A hydraulic cylinder raises a scissor lift by pushing on a 56 mm round tube between its inner arms. We need the lugs that connect the two, a pair for every machine.

The tube's axis is the datum, with a along the arms toward the scissor's centre, and b square to it, upward. The cylinder's pin lies at a = 63, b = 14 mm. The cylinder's eye is 30 mm wide, and the lugs' middles stand 21 mm to each side of it. The pin is 25 mm in diameter and pushed in by hand. A 4 mm dowel under its head, which sticks out 2 mm toward +a, must stop it turning.

The pair takes up to 23.5 kN. Its direction is 122° from a when the deck is down, and 82° when it is up. With the deck down, deck beams come to 47 mm above the pin.

The pin stands well off the tube, so the joint has to carry torque as well as thrust. With the deck down, the force passes 61 mm from the tube's axis: 11.75 kN × 61 mm = 0.72 kN m for each lug.

I therefore let the lug wrap round the tube over 150°. That gives 73 mm of weld along each face, and the torque loads it with about 720,000 / 28 / 146 = 175 N/mm. The back of the lug runs in a smooth curve from the eye over the top of the tube, on the side to which the cylinder pushes.

The lug is 10 mm S355 plate, laser-cut. The eye's radius is 27 mm, which leaves 14.4 mm round the hole and 12 mm at the keyway. With the deck down, the curved back rises to 29 mm above the pin and stays 18 mm below the deck beams. Pressure on the pin is 47 MPa.

The hole is 25.2 mm with lead-ins, and both lugs are welded on a jig's pin so that they line up. A broached keyway 4.2 mm wide holds the dowel.

The model, in CadQuery:

```python
"""Lifting lug. About the lifting tube, along the inner arms."""

import math
import cadquery as cq

THICK = 10
LEAD = 0.5  # lead-in chamfer of bores
WELD_PLAY = 0.2  # of a pin in welded lugs, which a jig holds in line
NIB = 4
NIB_OUT = 2
NIB_WAY_W, NIB_WAY_OUT = NIB + 0.2, NIB_OUT + 0.5
LIFT_TUBE_AT = -192
LIFT_TUBE = 56
EYE_AT = (-129, 14)
LIFT_LUG_R = 27
EYE_PIN = 25


def polar(r, degrees, about=(0, 0)):
    return about[0] + r * math.cos(math.radians(degrees)), about[1] + r * math.sin(math.radians(degrees))


LUG_EYE = (EYE_AT[0] - LIFT_TUBE_AT, EYE_AT[1])

r, nose, heel = LIFT_TUBE / 2 + 0.05, 72, 122
toe = math.degrees(math.asin((LUG_EYE[1] - LIFT_LUG_R) / r))

lug = (
    cq.Workplane("XY")
    .moveTo(*polar(r, toe))
    .lineTo(*polar(LIFT_LUG_R, -90, LUG_EYE))
    .threePointArc(polar(LIFT_LUG_R, (nose - 90) / 2, LUG_EYE), polar(LIFT_LUG_R, nose, LUG_EYE))
    .tangentArcPoint(polar(r + 8, heel), relative=False)
    .lineTo(*polar(r, heel))
    .threePointArc(polar(r, (toe + heel) / 2), polar(r, toe))
    .close()
    .extrude(THICK / 2, both=True)
)

# the corners at the tube
lug = lug.edges("|Z").filter(lambda e: e.Center().x < r).fillet(1.5)

# the pin's bore, with a lead-in at each end
lug = lug.faces(">Z").workplane(origin=LUG_EYE).hole(EYE_PIN + WELD_PLAY)
lug = lug.faces("|Z").edges().filter(lambda e: e.IsClosed()).chamfer(LEAD)

# the keyway for the pin's nib, toward +x of its hole
keyway = cq.Workplane("XY", origin=LUG_EYE).box(
    EYE_PIN / 2 + NIB_WAY_OUT, NIB_WAY_W, 2 * THICK, centered=(False, True, True)
)

result = lug.cut(keyway)
```
